Compressed air at 5.5 bar opens a vacuum valve by lifting this piston in a bare aluminium cylinder of 40 mm bore, and a spring shuts it again; each of 150 machines a year has one. Heights are from the shoulder of the 10 mm valve stem, whose face is 8.9 mm across and from which an M6 stud rises, plain and 6 mm in diameter for its first 10 mm: the cylinder's floor is 0.5 mm below, and a fixed stop ring, 30 mm inside and 39.9 mm outside, is 20 mm above and must end the stroke at 10 mm. The air pushes up with about 640 N, the spring, 28 mm outside and 22 mm inside, pushes down with 155 to 300 N, a nut on a 12 mm washer is tightened to 2 N m, and greased O-rings of 35 x 2.5 mm and 6 x 1.5 mm are to seal bore and stud.

The piston turns air pressure into lift and must slide in bare aluminium. I turn it from C360 brass, because aluminium on aluminium would gall where the piston touches the bore.

It is 39.9 mm across, 0.05 mm clear all round, and 10 mm high, which leaves exactly the 10 mm stroke below the stop. Its flat top takes the nut's washer in the middle, then the spring, and the stop ring outside it.

The groove for the large O-ring is 3.2 mm wide with a root of 35.7 mm. The cord has 2.15 mm of room, so it is squeezed by 0.35 / 2.5 = 14%, or 13% once it is stretched onto the root, enough to seal with little friction.

Air could also leak up along the stud. A recess 8.4 mm wide and 2 mm deep round the 6.1 mm bore holds the small O-ring, and the washer closes it. The nut pulls with about 2 / (0.2 x 0.006) = 1,700 N, some 50 MPa on the stem's shoulder.

The model, in CadQuery:

```python
"""Valve piston."""

import cadquery as cq

CYLINDER_D = 40
STUD_GLAND = 8.4
STUD_GLAND_H = 2
PISTON_GLAND, PISTON_GLAND_H = 35.7, 3.2  # the large ring slides: it is squeezed 13%, and runs in PFPE grease
PISTON_H = 10
PISTON_BORE = 6.1

gland = (
    cq.Workplane("XY", origin=(0, 0, (PISTON_H - PISTON_GLAND_H) / 2))
    .circle(CYLINDER_D / 2)
    .circle(PISTON_GLAND / 2)
    .extrude(PISTON_GLAND_H)
)

piston = (
    cq.Workplane("XY")
    .circle(CYLINDER_D / 2 - 0.05)
    .extrude(PISTON_H)
    .edges("%CIRCLE")
    .chamfer(0.5)
    .cut(gland)
    .faces(">Z")
    .workplane(origin=(0, 0, PISTON_H))
    .cboreHole(PISTON_BORE, STUD_GLAND, STUD_GLAND_H)
)

result = piston
```
